This part is the mouth of a bellows pump's discharge valve: liquid leaves the chamber through it, and a poppet shuts it from the outlet side.

All sizes in mm from the head's valve floor, on the valve's axis, with z towards the chamber:
- the head is tapped M36 × 1.5 from z 2.5 to its face at z 22; below z 0 a 28 bore leads to the outlet;
- the poppet has a 90° cone, 17 across at z 16 when shut, with its tip at z 18.5; its ribs, 27.6 across, reach up to z 12;
- gas must be able to leave at the head's face, so nothing may stand proud of z 22;
- the throat passes 20 L/min and is at least 15;
- on suction the outlet side holds up to 0.5 MPa more than the chamber, about 510 N on the thread's area;
- the part must come out for service.

Hot acids and alkalis to 100 °C, no metal or rubber. 600 pieces a year.

Outlet pressure tries to push this piece out of the head and to leak past it on every suction stroke. The M36 thread holds it from z 6 to 22, and its flat end, 34 mm outside and 28 mm inside, is screwed down on the head's floor to close the leak path.

PTFE suits the chemicals and makes a soft seat for the poppet. Turning from bar cuts the bore, cone and end face true to each other.

The bore is 28 mm and 16 mm deep, which carries the poppet's guide on from the head. It ends in a 90° cone that narrows from 17 to 15 mm, and the 15 mm throat goes on to the chamber.

The total length is 22 mm, so the mouth is flush with the head. A hexagon would stand proud, so four holes, 4 mm wide and 3.5 mm deep on a 25 mm circle, take a pin spanner. They leave 2.5 mm above the bore.

The part in CadQuery (millimetres):

```python
"""Valve seat. The discharge valve's mouth, flush with the head: in service it is the top of the chamber, so gas leaves first."""

import cadquery as cq

M36_D = 36
TOWER_TOP = 60
VALVE_FLOOR = 38
THROAT_D = 15
SEAT_D = 17
CASE_D = 34
CASE_BORE = 28
CASE_THREAD = (5, 24)
SEAT_DEPTH, PIN_PCD, PIN_HOLE_D, PIN_HOLE_H = 16, 25, 4, 3.5
SEAT_L = TOWER_TOP - VALVE_FLOOR


def section(*points):
    """Half section of a round piece, from (diameter, z) points."""
    return cq.Workplane("XZ").polyline([(d / 2, z) for d, z in points]).close()


def valve_body(length, depth, thread_to):
    low, lead = CASE_THREAD[0], (M36_D - CASE_D) / 2
    case = cq.Workplane("XY").circle(CASE_D / 2).extrude(length)
    thread = section(
        (CASE_BORE, low), (CASE_D, low), (M36_D, low + lead), (M36_D, thread_to), (CASE_BORE, thread_to)
    ).revolve(360, (0, 0), (0, 1))
    sink = (SEAT_D - THROAT_D) / 2
    bore = section(
        (0, 0), (CASE_BORE, 0), (CASE_BORE, depth), (SEAT_D, depth),
        (THROAT_D, depth + sink), (THROAT_D, length), (0, length),
    ).revolve(360, (0, 0), (0, 1))
    return case.union(thread).cut(bore)


body = valve_body(SEAT_L, SEAT_DEPTH, SEAT_L)
result = (
    body.copyWorkplane(cq.Workplane("XY", origin=(0, 0, SEAT_L)))
    .polarArray(PIN_PCD / 2, 0, 360, 4)  # for a pin spanner
    .hole(PIN_HOLE_D, PIN_HOLE_H)
)
```
